The drawbar of a pulled cart needs an upright pivot, fixed to the front axle beam.

Heights are from the beam's top face. The beam is a box tube 20 mm high with 1.5 mm walls. Under it lies a 2 mm plate with a 22 mm hole round the pivot's axis. Above it, the drawbar's bearing stack takes 0 to 51 mm, play included. Its lowest part is a ring with a hollow underneath, 23 mm across and 3 mm high, round the pivot's axis. Then come a standard 3 mm washer and a 4 mm split pin.

The bushes sit in a sleeve of 19 mm bore and will be bored to suit you, but need a wall of at least 1 mm. A hard tug bends the pivot with 34 Nm at the beam's top face, and this repeats in daily pulling.

We can saw, chamfer and cross-drill bar, but not turn it. 50,000 a year.

Plain bar with a pinned washer needs no turning. The largest common size that leaves the bushes their wall is 16 mm. Its bending stress is 34,000/402 = 85 MPa, about a quarter of S355's yield. Every hard tug repeats it at the edge of the top weld, where a stronger steel doesn't help. Such a weld stands some 63 MPa two million times, so 85 MPa about 800,000 times: 100 hard tugs a day for over 20 years.

Welded to the top wall alone, the post would bend 1.5 mm sheet. It therefore runs through the whole beam and ends 23 mm below the top face, 1 mm past the plate. It can be welded to the top wall, with a 2 mm fillet that the ring's hollow clears, and to the bottom wall through the plate's hole.

The 4 mm cross hole is 56 mm up, so the pin leaves the washer only the stack's own play. Another 7 mm of bar remains above the hole's centre, for 86 mm in all. Both ends have 1 mm chamfers; the upper one helps the bushes over.

The model, in CadQuery:

```python
"""Yoke post. Welded all round to both walls of the axle beam. The yoke turns on it, under a washer and a split pin at z = 0."""

import cadquery as cq

AXLE_D = 16
AXLE_CHAMFER = 1
BOX_H = 20
AXLE_WASHER_T = 3
AXLE_END = 7
PIN_D = 4
SLEEVE_L = 47
SLEEVE_PLAY = 1
LINER_T = 1.5
BEAM_Z = -115
LAND = 3
YOKE_Z = BEAM_Z + BOX_H / 2
BEARING_L = SLEEVE_L + 2 * LINER_T + SLEEVE_PLAY
POST_FOOT, POST_PIN_Z = BEAM_Z - BOX_H / 2 - LAND, YOKE_Z + BEARING_L + AXLE_WASHER_T + PIN_D / 2

pin_hole = cq.Workplane("XZ").circle(PIN_D / 2).extrude(AXLE_D, both=True)

post = (
    cq.Workplane("XY", origin=(0, 0, AXLE_END))
    .circle(AXLE_D / 2)
    .extrude(-(POST_PIN_Z + AXLE_END - POST_FOOT))
    .edges("%CIRCLE")
    .chamfer(AXLE_CHAMFER)
    .cut(pin_hole)
)

result = post
```
